In a robot's wrist a tilting body swings ±135° in a fork. A reducer drives it from one side. This part supports it on the other, and leads the last motor's cables through the pivot.

Datum: the body's side face, distances outward in mm.

- Body: a seat of 52, 4 or more deep; four M4 threads on a 64 circle; an O-ring groove 57.6 across in the face.
- The fork begins at 9. It holds a lip seal 35 × 47 from 9 to 16, and a ball bearing 30 × 42 from 17 to 24, behind which a lip of the fork's cap ends at 25.5. The bearing needs 0.5 of end play and is fitted from outside, together with the seal, both in that cap; the seal's lip looks toward the body.
- From 25.5 to 39, two flat leads, each 10 × 1.6, wind round this part. They bend to no less than 14 radius, then pass inward through it, gripped by a rubber disc 22.4 across.
- Radial load at the bearing: 1 kN.
- Coolant splash, IP65.
- 1,500 a year.

Everything here is round and on one axis: seat, seal track, journal and drum. So it is one turned piece of C45, nickel-plated because coolant reaches the seal track.

A 52 mm pilot with 0.02 mm of play centres it in the body. The flange, 71 × 3 mm, covers the O-ring's groove and leaves 6 mm to the fork. Behind the 35 mm seal track, a shoulder at 16.5 leaves the bearing its 0.5 mm of end play. The 30 mm journal follows.

The drum is 27.5 mm across: small enough for the bearing to pass over, and large enough to bend the inner lead to 14.5 mm at its middle. A 10 mm wide slot, open at the end, lets the leads fold inward. The 22 mm bore squeezes the rubber disc by 0.4 mm.

At 1 kN the root of the seal track, 17.5 mm from the bearing's middle, sees 17,500 / 3,550 mm³ = 5 MPa. The bore costs no strength that matters.

The seal is pushed over the shoulder at 16.5 against its lip. A plain 0.6 mm chamfer there would begin at 33.8 mm; a 35 mm seal needs a lead-in from 32 mm. So the lead-in is 1.5 mm high and 2.6 mm long, and polished. It leaves the bearing a shoulder 1 mm high. The track ends at 13.9, still beyond the main lip at 11; a dust lip behind that would run free, on the dry side.

The leads bend over the slot's edges when the coil closes on the drum, and sharp edges would cut the insulation. So each side of the slot is a half round over the whole 2.75 mm of the drum's wall, 1.4 mm in radius. The edges of the slot's floor are still drawn sharp, and the leads can rub on them: round these to 0.5 mm by hand.

Over a half round the inner lead bends to 1.4 + 0.8 = 2.2 mm at its middle, not 14, and its wires would break if they flexed there at every swing. So bind both leads to the drum with a turn of cloth tape where they come out of the slot: this bend then stays still, and only the coil moves.

The model, in CadQuery:

```python
"""J5 trunnion. Turns with the tilting body, in a lip seal and a bearing; its end is the drum on which the J6 leads wind"""

import math
import cadquery as cq

LEAD = 0.6  # lead-in chamfer of seats and spigots
CLOSE_PLAY = 0.02
TIGHT = 0.01  # taken off the journal, so that the bearing slides on
M4_CLEAR = 4.5
BEARING5, SEAL5_SUPPORT = (30, 42, 7), (35, 47, 7)  # on the trunnion
SEAL5_LEAD = (32, 2.6)  # small end and length of the polished cone over which that seal is pushed on
BEARING5_LIP, BEARING5_FLOAT = (38, 1.5), 0.5  # bore and thickness of the cap's lip behind that bearing; its end play to the trunnion's shoulder
TRUNNION_PILOT, TRUNNION_FLANGE, TRUNNION_PCD, TRUNNION_BORE = 52, (71, 3), 64, 22
COIL_DRUM = 27.5
COIL_FLOOR = -68.5
COIL_HIGH = 13.5
COIL_SLOT = 10
BODY_NEAR = -43

DRUM_FROM = BODY_NEAR - COIL_FLOOR
DRUM_END = DRUM_FROM + COIL_HIGH
TRUNNION_SHOULDER = DRUM_FROM - BEARING5_LIP[1] - BEARING5[2] - BEARING5_FLOAT
TRUNNION_START = -4


def blank():
    """The turned body with its bore, lead-ins and the seal's cone"""
    pilot = (TRUNNION_PILOT - CLOSE_PLAY) / 2
    flange, thick = TRUNNION_FLANGE[0] / 2, TRUNNION_FLANGE[1]
    track = SEAL5_SUPPORT[0] / 2
    journal = (BEARING5[0] - TIGHT) / 2
    drum, bore = COIL_DRUM / 2, TRUNNION_BORE / 2
    small, long = SEAL5_LEAD
    return (
        cq.Workplane("XZ")
        .polyline([
            (bore + LEAD, TRUNNION_START),
            (pilot - LEAD, TRUNNION_START),
            (pilot, TRUNNION_START + LEAD),
            (pilot, 0),
            (flange - LEAD, 0),
            (flange, LEAD),
            (flange, thick - LEAD),
            (flange - LEAD, thick),
            (track, thick),
            (track, TRUNNION_SHOULDER - long),
            (small / 2, TRUNNION_SHOULDER),
            (journal, TRUNNION_SHOULDER),
            (journal, DRUM_FROM - LEAD),
            (journal - LEAD, DRUM_FROM),
            (drum, DRUM_FROM),
            (drum, DRUM_END - LEAD),
            (drum - LEAD, DRUM_END),
            (bore + LEAD, DRUM_END),
            (bore, DRUM_END - LEAD),
            (bore, TRUNNION_START + LEAD),
        ])
        .close()
        .revolve(360, (0, 0), (0, 1))
    )


def drum_way():
    """The leads' way into the drum, between edges that are half rounds as thick as its wall"""
    wall, middle = (COIL_DRUM - TRUNNION_BORE) / 2, (COIL_DRUM + TRUNNION_BORE) / 4
    aside = (COIL_SLOT + wall) / 2
    ahead = math.sqrt(middle ** 2 - aside ** 2)
    plane = cq.Workplane("XY", origin=(0, 0, DRUM_FROM + 0.5))
    edges = (
        plane.pushPoints([(ahead, -aside), (ahead, aside)])
        .circle(wall / 2 + 0.01)  # a hair more than the wall, to cross both its faces
        .extrude(COIL_HIGH)
    )
    return (
        plane.polyline([(0, 0), (2 * ahead, -2 * aside), (2 * ahead, 2 * aside)])
        .close()
        .extrude(COIL_HIGH)
        .cut(edges)
    )


flange_screws = (
    cq.Workplane("XY")
    .polarArray(TRUNNION_PCD / 2, 45, 360, 4)
    .circle(M4_CLEAR / 2)
    .extrude(TRUNNION_FLANGE[1] + 1)
)

result = blank().cut(flange_screws).cut(drum_way())
```
